A folding handle needs its pivot pin. The handle's hub carries two flanged plastic bushes of 12 mm bore, each 12 mm long, centred 34 mm to either side of the middle. Outside them stand two steel cheeks, 9.5 mm thick, with 12.3 mm holes; their outer faces are 49.5 mm from the middle. A link and a gas spring push on the handle's lever, in line with each other beyond the right cheek's outer face. Design for 2,800 N forward on the right bush and 1,070 N backward on the left one, which leaves some margin on the worst case. The handle swings 70 degrees by hand, a few dozen times a day. The pin must come out for service with hand tools, and it must not wander sideways. Dry indoor floor, some dust. 300 a year.

Because the bushes sit close to the cheeks, the pin bends over a short lever. Moments about the left cheek give 2,330 N at the right one. From the middle of that cheek to the middle of its bush is 11 mm, so the bending is 26 N m, or about 150 MPa in a 12 mm pin. C45 bears that with more than twice in hand.

The shank is turned to 11.96 mm and runs freely in the bushes. A head 18 mm across and 4 mm high stops it at one cheek. At the other end a groove 11.5 mm in diameter and 1.1 mm wide takes a standard 12 mm circlip. The groove begins 99.5 mm under the head, 0.4 mm more than the cheeks measure over their faces, so the ring goes on without force. Four millimetres of shank remain from the groove's inner edge to the end, which is chamfered to find the holes.

The part in FreeCAD (millimetres):

```python
"""The handle's pivot pin. z = 0 is the underside of its head, on the left cheek's outer face; z runs through both cheeks to the right."""

import FreeCAD as App
import Part
from FreeCAD import Vector

PL10 = 9.53
CHEEK_Y = 40
PIVOT_D = 12


def turned(*corners):
    """Revolves a half section, given as (diameter, z), about z."""
    points = [Vector(d / 2, 0, z) for d, z in corners]
    half = Part.Face(Part.makePolygon(points + points[:1]))
    return half.revolve(Vector(0, 0, 0), Vector(0, 0, 1), 360)


def circlip_groove(d, z, way=1):
    """Corners of the DIN 471 groove that begins at z on a shaft of diameter d."""
    floor, width = {12: (11.5, 1.1), 15: (14.3, 1.1), 17: (16.2, 1.1), 20: (19, 1.3)}[round(d)]
    return [(d, z), (floor, z), (floor, z + way * width), (d, z + way * width)]


d, grip = PIVOT_D - 0.04, 2 * (CHEEK_Y + PL10) + 0.4
pin = turned((0, -4), (17, -4), (18, -3.5), (18, 0), (d, 0), *circlip_groove(d, grip), (d, grip + 3), (d - 2, grip + 4), (0, grip + 4))

result = pin
Part.show(result)
```
